The front legs of a small spraying drone splay outward, and a hard landing tries to spread them further. One cross member ties them together.

- It fastens to an ear on each leg. The ears' front faces lie in one upright plane, with M3 threads 258.7 mm apart at the same height, square to that plane.
- Landing at three times full weight puts 110 N on a leg. The foot stands 65 mm outside the leg's top, and the ears are 173 mm below that top: 110 x 65 / 173 = 41 N of pull.
- Handling can push on it with a similar force.
- At the ears' height, the tank begins at least 6 mm behind their plane.
- It is splashed with crop chemicals and rinsed.
- Quantity: 120 a year.

The pull is small, so the push and knocks in handling decide the section. A flat strip would be limp. A tube of 8 x 1 mm in 5052-H32 buckles only at about π² x 70,000 x 137 / 258.7² = 1,400 N.

The ends are pressed flat and pierced, which makes the eyes from the tube itself, with no welded or bonded fittings. Each flat is 14 mm long, about 12 mm high and 2 mm thick, with a 3.4 mm hole 5 mm from its end. Beside the hole, 41 N on (12 − 3.4) x 2 mm² is under 3 MPa.

The flats stand upright against the ears. The round part reaches 3 mm behind the ears' plane, so it stays clear of the tank.

Pressing closes the tube's ends, so a 2 mm cross hole near each one drains the anodising bath, and on the aircraft the crop chemicals that get in. Both holes run upright, through top and bottom, midway along the taper between the round part and the flat. Level holes in the round part would leave chemicals standing up to 2 mm deep below them. Upright ones there would still leave 2 mm in the tapers, whose floor drops by that much towards the flats. From the middle of the taper, what stays is under 1 mm deep, in the last 4 mm before each flat.

The model, in CadQuery:

```python
"""Brace. A tube along x with both ends pressed flat."""

import math
import cadquery as cq

CLEAR = {3: 3.4, 4: 4.5, 6: 6.6}
TUBE_WALL = 1
SKID_X = 178
SKID_Z = 15
LEG_SPLAY = 12.5
COLLAR_AT = 130
COLLAR_SCREW_X = 21
BRACE_D, BRACE_FLAT, BRACE_END, BRACE_DRAIN = 8, 14, 5, 2
BRACE_EYE = (
    cq.Location((SKID_X, 0, SKID_Z))
    * cq.Location((0, 0, 0), (0, 1, 0), -LEG_SPLAY)
    * cq.Location((-COLLAR_SCREW_X, 0, COLLAR_AT))
)

end = BRACE_EYE.toTuple()[0][0] + BRACE_END
flat, round_from = end - BRACE_FLAT, end - BRACE_FLAT - 1.2 * BRACE_D
wide = math.pi * (BRACE_D - TUBE_WALL) / 2 + TUBE_WALL


def taper(inset):
    return (
        cq.Workplane("YZ", origin=(round_from, 0, 0))
        .slot2D(BRACE_D - 2 * inset + 0.02, BRACE_D - 2 * inset, 90)
        .workplane(offset=flat - round_from)
        .slot2D(wide - 2 * inset, 2 * TUBE_WALL - 1.9 * inset, 90)
        .loft(combine=False)
    )


pressed = cq.Workplane("YZ", origin=(flat, 0, 0)).slot2D(wide, 2 * TUBE_WALL, 90).extrude(BRACE_FLAT)
tube = cq.Workplane("YZ").circle(BRACE_D / 2).circle(BRACE_D / 2 - TUBE_WALL).extrude(round_from)
eye = (
    cq.Workplane("XZ")
    .center(end - BRACE_END, 0)
    .circle(CLEAR[3] / 2)
    .extrude(BRACE_D, both=True)
)
# upright, in the taper, where the floor drops toward the flat
drain = (
    cq.Workplane("XY")
    .center((round_from + flat) / 2, 0)
    .circle(BRACE_DRAIN / 2)
    .extrude(2 * BRACE_D, both=True)
)

brace = (
    taper(0)
    .cut(taper(TUBE_WALL))
    .union(pressed)
    .union(tube)
    .cut(eye)
    .cut(drain)
    .mirror("YZ", union=True)
)

result = brace
```
